A load-holding valve has to sit directly on a hydraulic cylinder in a grapple. Design the piece between valve and barrel.

Datum is the barrel's axis; the barrel is S355, 110 mm outside. The valve is 40 mm thick with a flat face. Its two 10 mm ports lie 48 mm apart along the barrel, each sealed by an O-ring in a 20 mm seat in the valve. Four M8x55 screws sit 40 mm apart across and 48 along, level with the ports.

One port feeds a steel pipe, 16 mm outside, that arrives parallel to the barrel with its axis at 68 mm, and is welded in. The other port only senses pressure, through a 4 mm hole in the barrel straight beneath it.

The frame's side plate stands 155 mm from the axis. Relief pressure is 350 bar. 150 a year.

Welding to the barrel and to the pipe asks for S355. The piece is milled from bar, 56 mm wide and 76 long, with a 55 mm radius saddle that fits the barrel.

Its flat face lies 80 mm from the axis. The pipe's socket, 16.2 mm wide and 8 deep, then keeps 4.9 mm of steel towards the barrel and 3.9 towards the valve. The valve's back comes to 120 mm, clear of the side plate.

From the socket a 10 mm drilling runs on and meets the feed port's hole from the flat face, so the oil turns once. The sensing port is a straight 4 mm hole down to the barrel.

The four M8 holes are threaded 17 mm deep for 15 mm of screw. They end about 7 mm above the saddle and don't break through. At 350 bar the two seals lift with 22 kN, or 5.5 kN a screw.

The part in FreeCAD (millimetres):

```python
"""Valve pad. One port leads from the holding valve into the feed pipe; the other brings it the rod side's pressure."""

import FreeCAD as App
import Part
from FreeCAD import Vector

BARREL_D = 110
OIL_D, PILOT_D = 10, 4
PAD = (56, 80, 76)
VALVE_PORTS = 48
VALVE_SCREWS = 40
PIPE_D = 16
PIPE_Y = 68
PIPE_SOCKET = 8


def saddle(width, reach, length):
    """A block that sits on the barrel."""
    block = Part.makeBox(width, reach, length, Vector(-width / 2, 0, 0))
    return block.cut(Part.makeCylinder(BARREL_D / 2, length))


def hole(x, z, radius, depth):
    """A drilling into the valve's face."""
    return Part.makeCylinder(radius, depth, Vector(x, reach, z), Vector(0, -1, 0))


width, reach, length = PAD
feed, pilot = (length - VALVE_PORTS) / 2, (length + VALVE_PORTS) / 2
pad = saddle(width, reach, length)

pipe_end = Vector(0, PIPE_Y, 0)
bore = Part.makeCylinder(OIL_D / 2, feed + OIL_D / 2, pipe_end)
socket = Part.makeCylinder(PIPE_D / 2 + 0.1, PIPE_SOCKET, pipe_end)
pad = pad.cut(bore.fuse(socket))

pad = pad.cut(hole(0, feed, OIL_D / 2, reach - PIPE_Y))
pad = pad.cut(hole(0, pilot, PILOT_D / 2, reach / 2))
for side in (1, -1):
    for z in (feed, pilot):
        x = side * VALVE_SCREWS / 2
        pad = pad.cut(hole(x, z, 8 / 2, 17))  # M8
        pad = pad.cut(hole(x, z, 6.8 / 2, 21))

result = pad
Part.show(result)
```
